Before each cut the operator locks the indexing head's spindle by pulling two shoes together on a drum. Your shaft does the pulling. Measure along it from the plane through the spindle's axis, positive towards the lever.

- Near shoe: flat seat at +21 mm, 11 mm hole.
- Far shoe: holds an M10 nut, which can't turn, from −21 to −29.4 mm.
- Housing: 16 mm bore from the curved wall of the shoes' room, at about +57 mm on the bore's axis, to +94 mm, its last 2 mm opening at 20° to about 17.5 mm. A 12.5 × 2 O-ring must keep coolant and chips out here.
- Lever: hub 16 mm thick with an 11 mm square hole, its inner face at +110 mm, kept on by an M6 screw and a bush.

The hand gives up to 150 N at 72 mm, so 10.8 N m. With a thread factor of 0.2 that pulls about 10.8 / (0.2 × 0.010) = 5.4 kN. The clamp must stay locked when the lever is let go. We make 600 heads a year.

A plain M10 thread turns the lever's torque into pull and stays put by its own friction. At 5.4 kN its 58 mm² section sees 93 MPa, which C45 carries easily. The shaft is turned from bar, the square is milled and the surface blackened.

The thread runs to −34 mm, so it fills the nut. At +21 mm the shaft steps up to 15.8 mm, and this shoulder pushes the near shoe. Between the 11 mm hole and the edge chamfer it has about 77 mm², so 5,400 / 77 = 70 MPa while it turns under load. For that reason the shoulder is hardened.

The O-ring's groove is at +84 mm, past the bore's lead-in. Its floor is 12.7 mm across, so the ring stands 16.7 mm and is squeezed 0.35 mm each side in the 16 mm bore.

The square is 10.95 mm across flats and 15.5 mm long. It ends 0.5 mm inside the hub, so the M6 screw clamps the lever and not the shaft's end.

The model, in CadQuery:

```python
"""Clamp shaft."""

import cadquery as cq

SCREWS = {4: (0.7, 4.5, 7, 3), 5: (0.8, 5.5, 8.5, 4), 6: (1, 6.6, 10, 5), 8: (1.25, 9, 13, 6), 10: (1.5, 11, 16, 8)}
EDGE = 0.5
SHOE_SEAT = 21
CLAMP_R = 8
CLAMP_END = 110
CLAMP_TIP = 34
SEAL_AT = 84
SQUARE = 11
HUB_T = 16


def groove(r, z0, z1):
    return cq.Workplane("XY", origin=(0, 0, z0)).circle(r + 10).circle(r).extrude(z1 - z0)


def tapped(body, d, depth):
    """A blind thread, drilled three pitches deeper."""
    pitch = SCREWS[d][0]
    return (
        body.faces(">Z").workplane().hole(d, depth)
        .faces(">Z").workplane().hole(d - pitch, depth + 3 * pitch)
    )


SQUARE_END = CLAMP_END + HUB_T - EDGE
CLAMP_SHAFT = [
    (0, -CLAMP_TIP),
    (4, -CLAMP_TIP),
    (5, 1 - CLAMP_TIP),
    (5, SHOE_SEAT),
    (CLAMP_R - 0.1 - EDGE, SHOE_SEAT),
    (CLAMP_R - 0.1, SHOE_SEAT + EDGE),
    (CLAMP_R - 0.1, CLAMP_END - EDGE),
    (CLAMP_R - 0.8, CLAMP_END),
    (CLAMP_R - 0.8, SQUARE_END - EDGE),
    (CLAMP_R - 0.8 - EDGE, SQUARE_END),
    (0, SQUARE_END),
]
SEAL_GROOVE = (6.35, SEAL_AT - 1.35, SEAL_AT + 1.35)

around_square = (
    cq.Workplane("XY", origin=(0, 0, CLAMP_END))
    .circle(CLAMP_R)
    .rect(SQUARE - 0.05, SQUARE - 0.05)
    .extrude(HUB_T)
)

shaft = (
    cq.Workplane("XZ")
    .polyline(CLAMP_SHAFT)
    .close()
    .revolve(360, (0, 0), (0, 1))
    .cut(groove(*SEAL_GROOVE))
    .cut(around_square)
)

result = tapped(shaft, 6, 12)
```
